We need a bracket at the edge of a drone's deck for the main power socket. It also parks the battery's small balance plug in flight, so that it can't swing into a propeller.

Datum: on the deck, under the socket's axis, in the plane where the socket's ears bear; x outwards, y along the edge. The socket's axis is 6 mm up. Its body, 16 x 8 mm, reaches inwards past the bracket, with its leads already soldered to it and, at their far ends, to the power module of 25 x 21 x 9 mm. Its ears measure 34 x 10 mm, with 3.2 mm holes 25 apart. The deck has 3.4 mm holes at (-4.5, ±18), open from below.

The balance plug is 12.4 mm wide and 4.2 thick, 4.8 over its keys. It goes in and out by hand from outside. Pulling the main plug takes up to 50 N.

Standoffs limit you to y = ±34, and a plate to 20 mm of height. 120 a year.

The socket arrives with the power module on its leads, and the module is too big to be threaded through a closed hole. I leave the bracket open at the top. The slot is 16.4 mm wide with flared edges, and the socket drops in from above.

Pushing a plug in presses the ears against the outer face, which needs no screws. Pulling it out loads two thread-forming screws with 25 N each. They and the two deck screws cut their threads in 2.3 mm pilot holes, 9 mm deep. That depth sets the block's own 9 mm; it is 43.5 mm long and 11.5 high.

The parking pocket sits beside the socket, centred at y = 25.5, in a tower 17 mm high with 2 mm walls. It tapers from 5.8 x 13 mm at the mouth to 4.3 x 12.6 mm at 6.5 mm depth, so the 4.8 mm plug enters freely and then wedges. No catch is needed.

Such a shape in 120 pieces suits printing in PA12 powder.

The part in build123d (millimetres):

```python
"""Inlet bracket. Origin on the deck, under the socket's axis, at the face that its ears bear on."""

from build123d import *

SIDES = (-1, 1)
LEAD_IN = 0.4
XT60_W = 16
XT60_T = 8
FLANGE_PITCH = 25
INLET_X, INLET_H, INLET_DEEP, INLET_HIGH, INLET_SCREW, INLET_PLAY = 45, 6, 9, 11.5, 18, 0.2  # its bracket at the deck's right edge
PARK_Y, PARK_MOUTH, PARK_FLOOR, PARK_DEEP, PARK_WALL = 25.5, (5.8, 13), (4.3, 12.6), 6.5, 2  # tapered pocket that grips the balance plug in flight
BOSS_D = 5.5
PILOT_LARGE = 2.3
PILOT_DEEP = (6, 9)


def both_halves(half):
    return half + [(-x, y) for x, y in reversed(half)]


def turned(*profile):
    """A solid of revolution about z through (radius, height) points."""
    with BuildPart() as part:
        with BuildSketch(Plane.XZ):
            Polygon(*profile, align=None)
        revolve(axis=Axis.Z)
    return part.part


def led_in(d, deep):
    """The room of a hole that runs up from z = 0, with a chamfer at that mouth."""
    return turned((0, 0), (d / 2 + LEAD_IN, 0), (d / 2, LEAD_IN), (d / 2, deep), (0, deep))


INLET_SCREWS = [(INLET_X - INLET_DEEP / 2, s * INLET_SCREW) for s in SIDES]

half, slot, floor = INLET_SCREW + BOSS_D / 2 + 1, XT60_W / 2 + INLET_PLAY, INLET_H - XT60_T / 2 - INLET_PLAY
tower = [v + 2 * PARK_WALL for v in PARK_MOUTH]
with BuildPart() as bracket:
    with BuildSketch(Plane.YZ):
        Rectangle(2 * half, INLET_HIGH, align=(Align.CENTER, Align.MIN))
        with Locations((PARK_Y, tower[1] / 2)):
            Rectangle(*tower)
        Polygon(*both_halves([(slot, floor), (slot, INLET_HIGH - 2 * LEAD_IN), (slot + 2 * LEAD_IN, INLET_HIGH)]), align=None, mode=Mode.SUBTRACT)
    extrude(amount=-INLET_DEEP)
    for x, size in ((0, PARK_MOUTH), (-PARK_DEEP, PARK_FLOOR)):
        with BuildSketch(Plane.YZ.offset(x)):
            with Locations((PARK_Y, tower[1] / 2)):
                Rectangle(*size)
    loft(mode=Mode.SUBTRACT)
    with Locations(*[Location((0, s * FLANGE_PITCH / 2, INLET_H), (0, -90, 0)) for s in SIDES], *[(x - INLET_X, y) for x, y in INLET_SCREWS]):
        add(led_in(PILOT_LARGE, PILOT_DEEP[1]), mode=Mode.SUBTRACT)

result = bracket.part
```
